A table bracket is an open steel channel that sticks out from a column. When all of the table's 1,080 N stands on one corner, 332 mm off the bracket's middle, the open channel twists too much. Design the piece that closes it from below.

Distances are from the column's axis, depths from the bracket's top face.
- The two webs are 4.76 mm thick and 126.5 mm apart inside. The top sheet is 4.76 mm thick.
- The webs' lower edges curve: 96 mm deep at 205 out, 57 at 350, 32 at 520 and 29 at the tip, at 583.
- The column's face is at 79. The first 110 mm from it must stay open, for a spanner and a cable.

The bracket is welded before it is coated. Three go into each cart, 750 a year.

To stop the twist, the channel must become a closed box, and a thin plate is enough for that. The torque is 1,080 N x 0.332 m = 359 N m. The box is shallowest at the outer end, about 131 x 18 mm between the middles of its walls. The shear flow there is 359,000 / (2 x 131 x 18) = 76 N/mm, or 40 MPa in 1.9 mm sheet.

The plate is a plain rectangle of S235, laser cut, 125.5 mm wide and 321 mm long. At the webs' whole distance of 126.5 mm it would have no play, and a channel folded a few tenths narrow wouldn't take it. The welds bridge the 0.5 mm that is left on each side. It is welded in along both sides and coated with the bracket.

It stays flat although the webs' edges are curved. Laid from 205 to 520 mm out, it lies 2 to 12 mm inside those edges, which leaves a corner for the weld. This also keeps 126 mm open at the column.

CAD program (build123d, mm):

```python
"""Belly plate. Welded between a bracket's webs. The root stays open for spanner and cables.
Drawn flat: y runs outward from the end that lies 205 mm from the column's axis, and z = 0 is the underside.
BELLY gives the underside's two ends as built in: y from the column's axis, negative outward, and height over the floor, where the bracket's top face is at 994.6"""

import math
from build123d import *

SHELL_T = 1.9
HEAVY_T = 4.76
BRACKET_W = 136
BELLY = ((-205, 911), (-520, 973))
BELLY_PLAY = 0.5  # to each web, for a channel folded narrow; the welds bridge it


def outline(plane, corners):
    """A sketch through (x, y) corners; a third number rounds that corner."""
    with BuildSketch(plane) as shape:
        Polygon(*[c[:2] for c in corners], align=None)
        for x, y, radius in (c for c in corners if len(c) > 2):
            fillet(shape.vertices().sort_by_distance((x, y, 0))[0], radius)
    return shape.sketch


def plate(plane, corners, thickness, mode=Mode.ADD):
    return extrude(outline(plane, corners), abs(thickness), dir=plane.z_dir * math.copysign(1, thickness), mode=mode)


def mirrored(corners):
    """A whole outline from its +x half."""
    return [*corners, *[(-x, *rest) for x, *rest in reversed(corners)]]


BELLY_RUN = Vector(0, *BELLY[1]) - Vector(0, *BELLY[0])

half = BRACKET_W / 2 - HEAVY_T - BELLY_PLAY
with BuildPart() as belly:
    plate(Plane.XY, mirrored([(half, 0), (half, round(BELLY_RUN.length))]), SHELL_T)

result = belly.part
```
